Please design the joint piece between a thigh strut and a locking knee. Forty are needed a year.

Heights are above the knee's axis; the thigh's own axis runs 12 mm in front of it. From below comes a steel tang, 12 mm thick and 22 deep, its top at 58, with two 8 mm dowels across it at 32 and 50. From above comes a 25 mm tube whose end rests at 63. An M5 bolt crosses tube and socket from side to side at 86, and also holds a saddle for the thigh cuff.

The knee's fork fills the space up to 21. At 120 degrees of bend its edge must land on a flat 16 mm behind the thigh's axis. A cover's slot leaves 35 mm of width. The strut's collar can come down to 118.

The locked knee puts 250 N m into it, bending fore and aft and falling to zero at 425, with 1.6 kN down.

One end takes a round tube and the other a flat tang, so the part is half lathe work and half mill work. It starts as 7075 bar.

Above 68 mm it is turned to 31 mm and bored 25.05, 51 deep: a long grip for the tube with 3 mm of wall. It ends at 114, clear of the collar. Below, it is squared to 32 × 32, which passes the 35 mm slot and puts the knee's stop face 16 mm behind the axis. A 12.1 mm slot leaves two prongs of about 10 mm for the tang. They end at 24, 3 mm above the fork.

The dowels carry the moment. Midway between them it is 226 N m, and over 18 mm that is 12.5 kN each, or 79 MPa of bearing pressure in the prongs. Their holes are 0.02 undersize for a press fit. The slot stops at 58.5, leaving a 4.5 mm floor under the tube.

The model, in build123d:

```python
"""Thigh socket. Round for the 25 mm tube; square where its two prongs hold the tang."""

from math import acos, sin, tan
from build123d import *

LEAD = 0.5                                    # lead-in chamfer
PRESS = 0.02
THIGH_BORE = 25
LOCK_HOLE = 5.2
HEAD_T = 12
TANG_TOP = 58
TANG_PIN_D = 8
TANG_PINS = (32, 50)
SOCKET_D, SOCKET_FOOT, SOCKET_SLOT, SOCKET_FLOOR, SOCKET_TOP = 31, 24, TANG_TOP + 0.5, 63, 114
PRONG_W, PRONG_D, PRONG_R, PRONG_TOP = 32, 32, 3, 68
CUFF_BOLTS = (86, 98)
X, Y, Z = (1, 0, 0), (0, 1, 0), (0, 0, 1)
NX = (-1, 0, 0)
NZ = (0, 0, -1)


def place(at=(0, 0, 0), along=Z, toward=None):
    """A location whose z runs along one direction and whose x points toward another."""
    return Location(Plane(origin=at, x_dir=toward or (Y if Vector(along).X else X), z_dir=along))


def outline(corners):
    """A face through corners (u, v) or (u, v, radius)."""
    spots, ends, edges = [Vector(c[0], c[1]) for c in corners], [], []
    for k, c in enumerate(corners):
        at = spots[k]
        back, on = (spots[k - 1] - at).normalized(), (spots[(k + 1) % len(spots)] - at).normalized()
        half, r = acos(max(-1, min(1, back.dot(on)))) / 2, c[2] if len(c) > 2 else 0
        ends.append((at + back * (r / tan(half)), at + (back + on).normalized() * (r / sin(half) - r), at + on * (r / tan(half))) if r else (at, None, at))
    for (first, middle, last), following in zip(ends, ends[1:] + ends[:1]):
        if middle is not None:
            edges.append(Edge.make_three_point_arc(first, middle, last))
        if (following[0] - last).length > 1e-6:
            edges.append(Edge.make_line(last, following[0]))
    face = Face(Wire(edges))
    return face if face.normal_at().Z > 0 else -face


def slab(corners, a, b, plane=Plane.XY, mode=Mode.ADD):
    """Extrudes an outline from a to b along the plane's normal."""
    extrude(plane.offset(a) * outline(corners), amount=b - a, dir=plane.z_dir, mode=mode)


def box(x, y, z, mode=Mode.ADD):
    with Locations((sum(x) / 2, sum(y) / 2, sum(z) / 2)):
        Box(abs(x[1] - x[0]), abs(y[1] - y[0]), abs(z[1] - z[0]), mode=mode)


def rounded(u, v, r):
    return [(u[0], v[0], r), (u[1], v[0], r), (u[1], v[1], r), (u[0], v[1], r)]


def spun(profile, at=(0, 0, 0), along=Z, mode=Mode.ADD):
    """Revolves a profile of (radius, height) about an axis."""
    where = place(at, along)
    revolve(where * (Plane.XZ * outline(profile)), Axis(at, along), mode=mode)


def hole(d, at, along, depth, lead=0):
    """A hole from the face at `at`, with a lead-in or countersink."""
    mouth = [(d / 2 + lead, 0), (d / 2, lead)] if lead else [(d / 2, 0)]
    spun([(0, 0), *mouth, (d / 2, depth), (0, depth)], at, along, Mode.SUBTRACT)


INNER_SEAT = SOCKET_TOP - SOCKET_FLOOR

r, w, d = SOCKET_D / 2, PRONG_W / 2, PRONG_D / 2
with BuildPart() as part:
    slab(rounded((-w, w), (-d, d), PRONG_R), SOCKET_FOOT, PRONG_TOP)
    spun([(0, PRONG_TOP), (r, PRONG_TOP), (r, SOCKET_TOP - 1), (r - 1, SOCKET_TOP), (0, SOCKET_TOP)])
    hole(THIGH_BORE + 0.05, (0, 0, SOCKET_TOP), NZ, INNER_SEAT, LEAD)
    box((-HEAD_T / 2 - 0.05, HEAD_T / 2 + 0.05), (-d, d), (SOCKET_FOOT, SOCKET_SLOT), Mode.SUBTRACT)
    for size, heights in ((TANG_PIN_D - PRESS, TANG_PINS), (LOCK_HOLE, CUFF_BOLTS[:1])):
        for z in heights:
            hole(size, (w, 0, z), NX, PRONG_W)

result = part.part
```
